A vehicle's wheel axle, 7.99 mm in diameter, must not creep outward through its bearings when the wheel is pushed sideways over a lip with about 100 N. The part that stops it turns with the axle and bears on the inner bearing's inner ring, 12.5 mm across; it must not touch the outer ring or seal. That bearing's face lies 2.4 mm behind the outside of a frame wall, at the bottom of a 12.7 mm hole. On the other side a coupling begins 11.6 mm from the bearing's face. The axle has a flat, 0.5 mm deep, from 2.8 to 19.8 mm before that face. Splashes are possible, and eight are made each year.

It has to reach through the wall to a small ring and still offer enough metal for a set screw, so it gets two diameters.

The nose is 11 mm across: it passes the 12.7 mm hole with 0.85 mm all round and stays inside the 12.5 mm ring. At 3 mm long it holds the body 0.6 mm off the wall.

The body is 16 mm across and 8 mm long, which leaves 0.6 mm to the coupling. An M4 set screw in its middle meets the axle 7 mm before the bearing's face, well within the flat. The wall there gives it 4 mm of thread.

I turn it from 303 stainless, which cuts freely, resists splashes and holds a small thread better than aluminium. The 8.03 mm bore slides on the axle. The body's edges have 0.5 mm chamfers and the bore's entry 0.3 mm.

The part in FreeCAD (millimetres):

```python
"""Collar. Its nose bears on the bearing's inner ring only.
The origin is on the axle's axis, in the end toward the coupling; z points to the bearing, whose face is at z = 11."""

import FreeCAD as App
import Part
from FreeCAD import Vector

LEAD_IN, EDGE = 0.5, 0.3
HUB_BOSS_D = 28
AXLE_BORE = 8.03
COLLAR_D, COLLAR_LEN, NOSE_D, NOSE_LEN = 16, 8, 11, 3


def break_circles(part, diameter, size=LEAD_IN, at=None):
    """Chamfers the round edges of one diameter, or only those at the heights given."""
    edges = [e for e in part.Edges if isinstance(e.Curve, Part.Circle) and abs(2 * e.Curve.Radius - diameter) < 1e-3]
    return part.makeChamfer(size, [e for e in edges if at is None or any(abs(e.Curve.Center.z - z) < 1e-3 for z in at)])


def radial_thread(d, z):
    """A set screw's hole from the axis outward along +y."""
    return Part.makeCylinder(d / 2, HUB_BOSS_D, Vector(0, 0, z), Vector(0, 1, 0))


part = Part.makeCylinder(COLLAR_D / 2, COLLAR_LEN)
part = break_circles(part, COLLAR_D)
part = part.fuse(Part.makeCylinder(NOSE_D / 2, COLLAR_LEN + NOSE_LEN)).removeSplitter()
part = part.cut(Part.makeCylinder(AXLE_BORE / 2, COLLAR_LEN + NOSE_LEN + 2, Vector(0, 0, -1)))
part = break_circles(part, AXLE_BORE, EDGE, [0])
part = part.cut(radial_thread(4, COLLAR_LEN / 2))

result = part
Part.show(result)
```
